One of two covers that enclose the running gear of a tunnel robot, one each side of its rail, this one must come off sideways while the robot hangs there. Let x count outward from the rail's plane, y along the rail from the robot's middle and z up from its underside: the 60.3 mm rail lies at z 178, the bogies reach y ±210 and, beyond x 35, z 261, and the cover stands on a rim at z 103, against M4 threads at x 128, y ±20 and ±204, z 112, and M3 posts at x 35, y ±233.5, with tops at z 123. Behind it sit a 40 mm loudspeaker (y -115, z 228), a 9.7 mm microphone (y -62, z 228), a gas sensor (y 0, z 165) and a brake release (y 89, z 132). The bogies swivel 15° each way. At the cover's -y end a trailer's hitch post stands in the middle plane, 20 mm to each side and up to y -225, and its arm runs out through the slot from z 127 up. Ceiling studs end at z 280, or up to 7 mm lower where the ceiling dips. Water drips on it, it must resist flame, and 60 a year are needed; the money for tooling covers one mould for both sides.

One mould for two sides means a blank that is symmetrical front to rear: turned end for end, it fits the other side. Only the drilled holes differ. I mould it in flame-retardant ABS with 3 mm walls and half a degree of draft.

The cover reaches under the rail to a seam near the middle plane, and its slot stays 9.8 mm clear of the tube. The slot's wall and floor are cut away over the bogies, to y ±213 and beyond, so the cover can be drawn off sideways past them. The cut-out's edges lean 3°, along which the mould's halves shut.

A jig guides the drilling: four 4.5 mm and two 3.4 mm fixing holes, 19 holes of 3 mm for the loudspeaker, one for the microphone, 25 of 4 mm for the gas sensor, and a 10 mm hole for the brake key. The top, at z 268, stays 12 mm under the studs, and 5 mm where the ceiling is lowest.

CAD program (CadQuery, mm):

```python
"""Left cover. Has the holes of loudspeaker, microphone and gas vent; it is fitted turned end for end."""

import math
import cadquery as cq

RAIL_D = 60.3
RAIL_Z = 178
BODY_H = 93
NOSE_Y = 250
BAND_H = 10
ACCESS_D = 10  # hole for the key to the brake's release
LOBE_W, LOBE_Z, LOBE_TOP, COVER_WALL = 262, BODY_H + BAND_H, 268, 3
SLOT_W, SLOT_Z = 79, 126
DRAFT = 0.5  # of the moulded cover
RIM_X, RIM_Y, FACET_Y = 66, 241, 216  # flat rim beside the slot, and where the facet meets the flank
LIP_H, LIP_PROUD, LIP_X = 11, 5, 105
LIP_POCKET = [(69, -237.2, 0.6), (104.5, -232.5, 28), (127, -219.5, 2), (127, -215, 1)]  # cores the lip out from above
BOGIE_ROOM_Y, BOGIE_ROOM_Z, FLOOR_Y, HEM_Z = 213, 262, 228, SLOT_Z + 20  # cut-out in the slot's walls and floor
SHUT_OFF = 3  # lean of the cut-out's edges, along which the mould's halves shut
SEAM, COVER_POST_X, COVER_POST_Y = 0.2, 35, 233.5  # the two covers meet under the rail
COVER_SCREW_Y, COVER_SCREW_Z = (20, 204), 112
SPEAKER_AT = (-115, 228)
MIC_AT = (-62, 228)
VENT_AT = (0, 165)
BOGIE_Y = 140
RAIL_UP = RAIL_Z - BODY_H
CONTACT = 40
ROLL_R = 28
SQUASH = 0.3  # by which the tyres flatten on the rail
AXLE_Z = round(RAIL_UP + RAIL_D / 2 * math.cos(math.radians(CONTACT)) + ROLL_R - SQUASH, 1)
MOTOR_Z = 27
RELEASE_R = 12  # from the motor's axis up to the brake's release screw
DRIVE_CENTRES = 120
MOTOR_Y = math.sqrt(DRIVE_CENTRES**2 - (AXLE_Z - MOTOR_Z) ** 2)
EDGE_R = 3
CLEARANCE = {3: 3.4, 4: 4.5, 5: 5.5, 6: 6.6, 8: 9}
SIDES = (-1, 1)


def circle_of(pcd, angles, at=(0, 0)):
    return [(at[0] + pcd / 2 * math.cos(math.radians(a)), at[1] + pcd / 2 * math.sin(math.radians(a))) for a in angles]


def mirrored(half):
    """An outline from its half at +x."""
    return [*half, *[(-x, *rest) for x, *rest in reversed(half)]]


def all_round(quarter):
    """An outline from its quarter at +x and -y."""
    return mirrored(quarter + [(x, -y, *rest) for x, y, *rest in reversed(quarter)])


def rounded(points, radius):
    """A polygon with round corners; a third number gives a corner a radius of its own."""
    corners = [p[:2] for p in points]
    outline = cq.Sketch().polygon([*corners, corners[0]])
    for x, y, r in [(*p, radius)[:3] for p in points]:
        if r:
            outline = outline.vertices(cq.NearestToPointSelector((x, y, 0))).fillet(r).reset()
    return outline


COVER_POSTS = [(COVER_POST_X, s * COVER_POST_Y) for s in SIDES]


def lobe_plan(inset=0):
    """The front quarter of the lobes' outline, at +x."""
    mitre = math.tan(math.atan2(RIM_Y - FACET_Y, LOBE_W / 2 - RIM_X) / 2)
    return [(RIM_X - inset * mitre, inset - RIM_Y), (LOBE_W / 2 - inset, inset * (1 - mitre) / (1 + mitre) - FACET_Y)]


LEAN = (math.cos(math.radians(DRAFT)), 0, math.sin(math.radians(DRAFT)))  # of a cover's flank
FLANK = cq.Plane(origin=(LOBE_W / 2, 0, LOBE_Z), xDir=(0, 1, 0), normal=LEAN)

COVER_FIXINGS = [(s * y, COVER_SCREW_Z) for s in SIDES for y in COVER_SCREW_Y]
VENT = [(VENT_AT[0] + 9 * i, VENT_AT[1] + 9 * k) for i in range(-2, 3) for k in range(-2, 3)]
SPEAKER = [SPEAKER_AT, *circle_of(14, range(30, 390, 60), SPEAKER_AT), *circle_of(28, range(0, 360, 30), SPEAKER_AT)]
FLANK_HOLES = [(CLEARANCE[4], COVER_FIXINGS), (ACCESS_D, [(BOGIE_Y - MOTOR_Y, BODY_H + MOTOR_Z + RELEASE_R)]),
               (4, VENT), (3, [MIC_AT]), (3, SPEAKER)]


def under_lip():
    """All that lies below the lips, whose undersides rise 2 degrees toward the ends."""
    slope, end = math.tan(math.radians(2)), NOSE_Y + 60
    height = [LOBE_TOP - LIP_H + (y - RIM_Y) * slope for y in (end, 0)]
    outline = [(end, LOBE_Z), (end, height[0]), (0, height[1]), (-end, height[0]), (-end, LOBE_Z)]
    return cq.Workplane("YZ").polyline(outline).close().extrude(LOBE_W, both=True)


def lobes():
    """The outside of both covers, before the slot is cut."""
    base, height = cq.Workplane("XY", origin=(0, 0, LOBE_Z)), LOBE_TOP - LOBE_Z
    rim, corner = lobe_plan()
    lipped = rounded(all_round([(*rim, 0), (LIP_X, LIP_PROUD - RIM_Y, 30), (LOBE_W / 2, -FACET_Y - LIP_PROUD)]), 6)
    plain = rounded(all_round([(*rim, 0), corner]), 4)
    pockets = (
        cq.Workplane(cq.Plane(origin=(0, 0, LOBE_TOP), xDir=(1, 0, 0), normal=(0, 0, -1)))
        .placeSketch(rounded(LIP_POCKET, 0))
        .extrude(LIP_H - COVER_WALL, taper=2)
        .mirror("XZ", union=True)
        .mirror("YZ", union=True)
    )
    return (
        base.placeSketch(lipped)
        .extrude(height, taper=DRAFT)
        .faces(">Z")
        .edges()
        .fillet(EDGE_R)
        .cut(under_lip())
        .union(cq.Workplane("XY", origin=(0, 0, LOBE_Z)).placeSketch(plain).extrude(height - 2 * EDGE_R, taper=DRAFT))
        .cut(pockets)
    )


def slot_form(wall=0):
    """The slot for the rail and its hangers, with or without its walls."""
    x, floor, top = SLOT_W / 2 + wall, SLOT_Z - wall, LOBE_TOP + 1
    outline = mirrored([(x, floor, 1.5 + wall), (x + (top - floor) * math.tan(math.radians(DRAFT)), top)])
    return cq.Workplane("XZ").placeSketch(rounded(outline, 0)).extrude(NOSE_Y, both=True)


def cover_form():
    """One lobe as a solid, from its flank to the seam."""
    seam = cq.Plane(origin=(SEAM, 0, SLOT_Z), xDir=(0, 1, 0), normal=LEAN)
    side = cq.Workplane(seam).rect(3 * NOSE_Y, 3 * NOSE_Y).extrude(LOBE_W)
    return lobes().cut(slot_form()).intersect(side)


def bogie_room():
    """The stepped cut-out in the slot's walls and floor."""
    lean = math.tan(math.radians(SHUT_OFF))
    edge = [(FLOOR_Y + (HEM_Z - LOBE_Z) * lean, LOBE_Z, 0), (FLOOR_Y, HEM_Z), (BOGIE_ROOM_Y + (BOGIE_ROOM_Z - HEM_Z) * lean, HEM_Z), (BOGIE_ROOM_Y, BOGIE_ROOM_Z)]
    return cq.Workplane("YZ").placeSketch(rounded(mirrored(edge), 3)).extrude(RIM_X, both=True)


def is_rounded(edge):
    """Whether an edge of the hollow is at its roof or in a corner between slot and end."""
    c = edge.Center()
    roof = c.z > LOBE_TOP - COVER_WALL - 0.01
    slot_corner = c.z > LOBE_Z + 1 and abs(c.x) < SLOT_W / 2 + 2 * COVER_WALL and abs(c.y) > FLOOR_Y
    return roof or slot_corner


def cover_blank():
    """The moulding that both covers are drilled from. The slot's wall is cut away, so that it comes off sideways while the robot hangs on the rail."""
    hollow = (
        cq.Workplane("XY", origin=(0, 0, LOBE_Z))
        .placeSketch(rounded(all_round(lobe_plan(COVER_WALL)), 3))
        .extrude(LOBE_TOP - COVER_WALL - LOBE_Z, taper=DRAFT)
        .cut(slot_form(COVER_WALL))
        .edges()
        .filter(is_rounded)
        .fillet(COVER_WALL / 2)
    )
    return cover_form().cut(hollow).cut(bogie_room())


cover = cover_blank().cut(
    cq.Workplane("XY", origin=(0, 0, SLOT_Z - COVER_WALL - 0.5))
    .pushPoints(COVER_POSTS)
    .circle(CLEARANCE[3] / 2)
    .extrude(COVER_WALL + 1)
)
for d, places in FLANK_HOLES:
    cover = cover.cut(
        cq.Workplane(FLANK)
        .workplane(offset=0.5)
        .center(0, -LOBE_Z)
        .pushPoints(places)
        .circle(d / 2)
        .extrude(-COVER_WALL - 1)
    )

result = cover
```
